Closes the outer end of a pump chamber and backs the delivery valve inside it. There are three in each tool, so 9,000 are needed a year. Measured outward from the valve's seat:

- The chamber is 9.4 mm in diameter and ends in a sharp edge at 3.1 mm, where the hole steps out to 11 mm.
- From 4.6 to 9.8 mm the hole is threaded M12 x 1, in steel of about 30 HRC.
- The valve's spring, 6.5 mm outside, must bear at 5.6 mm. The valve's 4.6 mm stem stops against the same surface.
- A casing wall lies at about 10.7 mm, so nothing may stand out far.
- Pressure pulses to 565 bar. The joint must hold oil without a soft seal and come apart for service.
- Oil temperature reaches 80 °C.

There is no room for a head or a gasket, so the plug is a headless screw that seals metal to metal. A 45-degree cone, 8.6 to 10.2 mm across, wedges on the chamber's sharp edge.

Pressure on the 9.4 mm circle pushes with 69.4 x 56.5 = 3.9 kN. A little over 4 mm of M12 x 1 carries it at around 50 MPa, if half of the cylinder at the thread's root is counted as metal.

A well 7 mm wide and 2.9 deep holds the spring at the right height and stops the valve's stem. From the other end comes a 6 mm hex socket, 3 mm deep. With a total length of 7.2 mm, a web of 1.3 mm is left between them. As a clamped plate it sees about 0.75 x 56.5 x (3.46 / 1.3)² = 300 MPa, so I take 42CrMo4 bar already tempered to 30 HRC. It is turned, threaded and broached, with no hardening afterwards to distort the cone.

CAD program (FreeCAD, mm):

```python
"""Pump plug. Z runs outward from its inner end, which lies 2.7 mm outward of the valve's seat."""

import math

import FreeCAD as App
import Part
from FreeCAD import Vector

CHAMBER_D = 9.4
PLUG_D, PLUG_L, PLUG_CONE, PLUG_WELL, PLUG_SOCKET = 12, 7.2, 0.4, (7, 2.9), (6, 3)  # M12 x 1, five turns; its cone seals on the chamber's edge
PLUG_OUT = [(0, CHAMBER_D / 2 - PLUG_CONE), (2 * PLUG_CONE, CHAMBER_D / 2 + PLUG_CONE), (2, CHAMBER_D / 2 + PLUG_CONE), (2.4, PLUG_D / 2), (PLUG_L - 0.5, PLUG_D / 2), (PLUG_L, PLUG_D / 2 - 0.5)]


def filled(outline):
    """Closes an outline on its axis."""
    return [(outline[0][0], 0), *outline, (outline[-1][0], 0)]


def socket_form(top, across_flats, depth):
    """The room for a hex key, under the face at that height."""
    radius = across_flats / 2 / math.cos(math.pi / 6)
    corners = [
        Vector(radius * math.cos(i * math.pi / 3), radius * math.sin(i * math.pi / 3), top)
        for i in range(6)
    ]
    return Part.Face(Part.makePolygon(corners + corners[:1])).extrude(Vector(0, 0, -depth))


well_d, well_depth = PLUG_WELL

points = [Vector(r, 0, a) for a, r in filled(PLUG_OUT)]
plug = (
    Part.Face(Part.makePolygon(points + points[:1]))
    .revolve(Vector(0, 0, 0), Vector(0, 0, 1), 360)
    .cut(Part.makeCylinder(well_d / 2, well_depth))
    .cut(socket_form(PLUG_L, *PLUG_SOCKET))
)

result = plug
Part.show(result)
```
